Inside a hand-held ultrasonic head, a piezo stack runs at about 180 V and up to 80 °C. The metal body round it has cooling slots, so something must keep the live parts out of reach while air still passes.

Datum: the top of the O-ring under your part, heights up, mm. That ring, 40 inside and 45 outside, needs a flat seat at 0. The body's bore is 45, with a ledge facing down at 2 whose 42 hole continues to 6. The slots are 3 wide, in two rows centred at 18 and 84.

The stack is 36.6 across its contacts, which lie at 0° and 180°, and ends at 48.8. Three leads, under 2 thick, rise 17 from the axis at 0°, 180° and 270° and must not rub or shake. Other wiring starts at 62. Quantity: 1,500 a year.

The stack needs an insulating cup that stays stiff when hot. PEI does so well above 80 °C, and moulding gives a thin, even 1.3 mm wall with 0.5° of draft.

The foot, 44 mm across and 2 mm thick, fills the space between O-ring and ledge, so it is held without screws and serves as the ring's flat seat. The body starts at 41.6 mm to pass the 42 mm hole. Its 39 mm bore leaves about 1 mm round the contacts, and the lid clears the stack's end by 2.9 mm.

Air enters by four 6 mm holes at 9.5 mm and leaves through a 12 mm collar in the lid. The holes end 4 mm below the lower slots, so nothing pushed straight in finds one. They stand at 45° to the contacts, and are drilled because they lie across the mould's pull. Three 2 mm holes in the lid hold the leads, which are fixed there with silicone.

CAD program (FreeCAD, mm):

```python
"""Stack guard. An insulating cup over all that is live; its lid holds the leads, and its foot is the seat of the O-ring under it."""

import FreeCAD as App
import Part
from FreeCAD import Vector
from math import radians, tan

SLEEVE_BORE = 45
SEAT_BORE = 39
STEP_Z = 65
NODE_T = 8
NODE_GAP = 1
LEADS = {"hv": 0, "return": 180, "bond": 270}
LEAD_R = 17
LEAD_HOLE = 2
GUARD_Z, GUARD_TOP, GUARD_WALL, GUARD_FOOT, GUARD_DRAFT = STEP_Z + NODE_T + NODE_GAP, 127, 1.3, (44, 2), 0.5
GUARD_VENT, GUARD_HOLES, GUARD_HOLE_D, GUARD_HOLE_Z = (12, 3), (45, 135, 225, 315), 6, 83.5


def radial(angle, d, z):
    """A place on a round of that diameter; its z points outward."""
    turn = App.Rotation(Vector(0, 0, 1), angle)
    return App.Placement(turn.multVec(Vector(d / 2, 0, z)), turn * App.Rotation(Vector(0, 1, 0), 90))


def lead_at(name, z):
    return App.Rotation(Vector(0, 0, 1), LEADS[name]).multVec(Vector(LEAD_R, 0, z))


def turned(*corners):
    """Revolves corners (diameter, z) or (diameter, z, corner radius) about z."""
    points = [Vector(c[0] / 2, 0, c[1]) for c in corners]
    section = Part.Face(Part.makePolygon(points + points[:1]))
    solid = section.revolve(Vector(0, 0, 0), Vector(0, 0, 1), 360)
    for d, z, r in (c for c in corners if len(c) == 3):
        corner = Vector(d / 2, 0, z)
        rim = [e for e in solid.Edges
               if len(e.Vertexes) == 1 and e.Vertexes[0].Point.distanceToPoint(corner) < 1e-4]
        solid = solid.makeFillet(r, rim)
    return solid


def guard_outside():
    foot_d, foot_t = GUARD_FOOT
    d, collar, top = SEAT_BORE + 2 * GUARD_WALL, GUARD_VENT[0] + 2 * GUARD_WALL, GUARD_TOP - GUARD_Z
    return turned((0, 0), (foot_d, 0), (foot_d, foot_t), (d, foot_t), (d - 2 * top * tan(radians(GUARD_DRAFT)), top, 1.5), (collar, top), (collar - 0.2, top + GUARD_VENT[1]), (0, top + GUARD_VENT[1]))


def guard_as_moulded():
    outside, ceiling = guard_outside(), GUARD_TOP - GUARD_Z - GUARD_WALL
    vent, top = GUARD_VENT[0], GUARD_TOP - GUARD_Z + GUARD_VENT[1]
    inside = turned((0, 0), (SEAT_BORE, 0), (SEAT_BORE - 2 * ceiling * tan(radians(GUARD_DRAFT)), ceiling, 0.5), (vent, ceiling), (vent - 0.2, top), (0, top))
    leads = [Part.makeCylinder(LEAD_HOLE / 2, top, lead_at(name, 0)) for name in LEADS]
    return outside.cut(inside).cut(leads)


hole = Part.makeCylinder(GUARD_HOLE_D / 2, 6, Vector(0, 0, -6))
holes = [hole.transformed(radial(a, SLEEVE_BORE, GUARD_HOLE_Z - GUARD_Z).toMatrix()) for a in GUARD_HOLES]
guard = guard_as_moulded().cut(holes)

result = guard
Part.show(result)
```
